Each side of a robot's upper arm is an open bay that needs closing: one holds a running belt, the other 200 V wiring. Every robot takes two covers, 3,000 a year in all.

Measured from the shoulder axis, with the elbow axis 250 mm up:
- The flat rim is symmetrical. Its lower corners have a radius of 35 about (±11, 95), its top a radius of 44 about (0, 250), and its sides hollow in with a radius of 400 about (±442.5, 190).
- M4 threads lie at (±39.5, 250) and (±40, 130).
- Pulley, screws and cables stand up to 14.5 mm above the rim.
- The cover may rise at most 31 mm above it.
- It must resist flame, come off with a hand tool and look tidy, since it is the arm's visible side.

Because the rim is symmetrical, one shape fits both sides, and a single mould serves all 3,000 covers. I mould it in ABS V0 for the flame requirement.

It stands 20 mm high with a 2.5 mm wall, which leaves 17.5 inside over parts that reach 14.5. The sides lean 8°, so it leaves the mould easily, and a sloping facet finishes the elbow end.

Each screw sits in a recess open to the side, on a foot 3 mm thick. Short screws then do, and their heads stay below the face. The wall follows each recess round on the inside, and the inner corners are rounded by half the wall.

The gate has a small flat land on the lower end wall. Its mark stays off both the visible face and the seam, which must lie flat on the rim.

CAD program (build123d, mm):

```python
"""Upper arm cover."""

import math
from functools import cache
from types import SimpleNamespace as Sizes
from build123d import *

UPPER_ARM = 250
J3_AT = (0, UPPER_ARM)  # on the upper arm
CENTRE = (0, 0)
DRAFT = 1.2  # castings
CLEAR = {3: 3.4, 4: 4.5, 5: 5.5}
SIDES = {"+Z": Plane.XY, "-Z": Plane((0, 0, 0), (1, 0, 0), (0, 0, -1)), "-Y": Plane.XZ, "+Y": Plane((0, 0, 0), (1, 0, 0), (0, 1, 0)),
         "+X": Plane.YZ, "-X": Plane((0, 0, 0), (0, -1, 0), (-1, 0, 0))}


def polar(radius, angle, at=CENTRE):
    return at[0] + radius * math.cos(math.radians(angle)), at[1] + radius * math.sin(math.radians(angle))


def lobes(circles, plane=Plane.XY, inset=0):
    """A face whose edge runs anticlockwise round circles (x, y, r) and along their tangents; r < 0 is a hollow."""
    circles = [(x, y, r - inset) for x, y, r in circles]
    normals = [math.degrees(math.atan2(b[1] - a[1], b[0] - a[0]) - math.acos((a[2] - b[2]) / math.dist(a[:2], b[:2])))
               for a, b in zip(circles, circles[1:] + circles[:1])]
    with BuildLine() as rim:
        for k, (x, y, r) in enumerate(circles):
            come, go, ahead = normals[k - 1], normals[k], circles[(k + 1) % len(circles)]
            turn = (go - come) % 360 - 360 * (r < 0)
            ThreePointArc(*[polar(r, come + turn * part, (x, y)) for part in (0, 0.5, 1)])
            Line(polar(r, go, (x, y)), polar(ahead[2], go, ahead))
    return plane * Face(rim.wire())


def flat(points, plane=Plane.XY):
    return plane * Face(Wire.make_polygon([(x, y, 0) for x, y in points]))


def pad(circles, plane, height, taper=DRAFT, edge=0, inset=0):
    """A drafted pad on a plane, its top edge rounded."""
    with BuildPart() as block:
        extrude(lobes(circles, inset=inset), height, taper=taper)
        if edge:
            fillet(block.faces().sort_by(Axis.Z)[-1].edges(), edge)
    return plane * block.part.solid()


def brick(x0, x1, y0, y1, z0, z1, edge=0):
    with BuildPart() as block:
        with Locations((x0, y0, z0)):
            Box(x1 - x0, y1 - y0, z1 - z0, align=Align.MIN)
        if edge:
            fillet(block.edges(), edge)
    return block.part.solid()


def on_side(side, place):
    """A place as x, y of the side's plane."""
    whole = list(place)
    whole.insert("XYZ".index(side[1]), 0)
    local = SIDES[side].to_local_coords(Vector(whole))
    return local.X, local.Y


def post(at, d, plane, high, taper=2):
    return Solid.make_cone(d / 2 + high * math.tan(math.radians(taper)), d / 2, high, Plane(plane.from_local_coords(at), plane.x_dir, plane.z_dir))


ARM = Sizes(body=[(0, 0, 57.5), (32, 122, 12), (-32, 122, 12)], flank=61, hub=107, inner=55, seam=84, face=104, rim=4, wall=6, tip=44,
            outline=[(11, 95, 35), (442.5, 190, -400), (*J3_AT, 44), (-442.5, 190, -400), (-11, 95, 35)],
            screws=[(x * side, z) for x, z in ((39.5, UPPER_ARM), (40, 130)) for side in (-1, 1)])
COVER_WALL, COVER_FOOT = 2.5, 3
GATE = Sizes(wide=10, high=1.25, proud=0.2)
ARM_COVER_TIP = ((279, 20), (295, 9))  # the facet across its end


def notch(at, way, r, floor, high, taper):
    """A screw's recess, open toward way and wider at the top."""
    spread = high * math.tan(math.radians(taper))
    far = polar(14, way, at)
    return pad([(at[0], -at[1], r + spread), (far[0], -far[1], r + spread)], SIDES["-Z"].offset(-floor - high), high, taper)


def inside_corners(room):
    """The sharp ridges of a cover's room above the seam, where its walls and bosses meet."""
    def is_ridge(edge):
        normals = [face.normal_at(edge @ 0.5) for face in room.faces() if edge in face.edges()]
        apart = normals[0] - normals[-1]
        return apart.length > 0.2 and not room.is_inside(edge @ 0.5 + apart.normalized() * 0.1)

    return room.edges().filter_by(lambda edge: (edge @ 0.5).Z > 0.01).filter_by(is_ridge)


def gate_on(body, side, along=0):
    """The gate's place on the seam, so far along one side of a cover, with x pointing outward."""
    plane = SIDES[side]
    edge = plane.to_local_coords(body).bounding_box().max.Z + GATE.proud
    return Plane(plane.from_local_coords((*on_side(side, (along, 0)), edge)), plane.z_dir, (0, 0, 1))


def gate_land(gate, out=0):
    return gate * brick(-1.5, out, -GATE.wide / 2, GATE.wide / 2, 0, GATE.high)


def cover_form(outside, inside, screws, screw, side="-Y", along=0, wall=COVER_WALL, foot=COVER_FOOT):
    """A cover's outer body and its room, with a recessed seat for each screw (place, open side) and its inside corners rounded by half the wall."""
    r, gate = screw + 0.4, gate_on(outside, side, along)
    with BuildPart() as skin:
        add([outside, gate_land(gate)])
        add([notch(at, way, r, foot, 50, 1.5) for at, way in screws], mode=Mode.SUBTRACT)
    with BuildPart() as room:
        add(inside)
        add([notch(at, way, r + wall - 0.4, -1, 50, 1.5) for at, way in screws], mode=Mode.SUBTRACT)
        fillet(inside_corners(room.solid()), wall / 2)
    return Sizes(skin=skin.part, room=room.part, gate=gate, holes=[post(at, CLEAR[screw], Plane.XY, foot, 1) for at, _ in screws])


def arm_cover_body(inset):
    (y0, z0), (y1, z1) = ARM_COVER_TIP
    drop = inset * math.hypot(1, (z1 - z0) / (y1 - y0))
    with BuildPart() as body:
        add(pad(ARM.outline, Plane.XY, ARM.face - ARM.seam - inset, 8, 4 - inset, inset))
        extrude(flat([(2 * y0 - y1, 2 * z0 - z1 - drop), (y1, z1 - drop), (y1, 40)], Plane.YZ), 60, both=True, mode=Mode.SUBTRACT)
    return body.part


@cache
def arm_cover_form():
    return cover_form(arm_cover_body(0), arm_cover_body(COVER_WALL), [(at, 180 * (at[0] < 0)) for at in ARM.screws], 4)


form = arm_cover_form()

with BuildPart() as cover:
    add(form.skin)
    add(form.room, mode=Mode.SUBTRACT)
    add(form.holes, mode=Mode.SUBTRACT)

result = cover.part
```
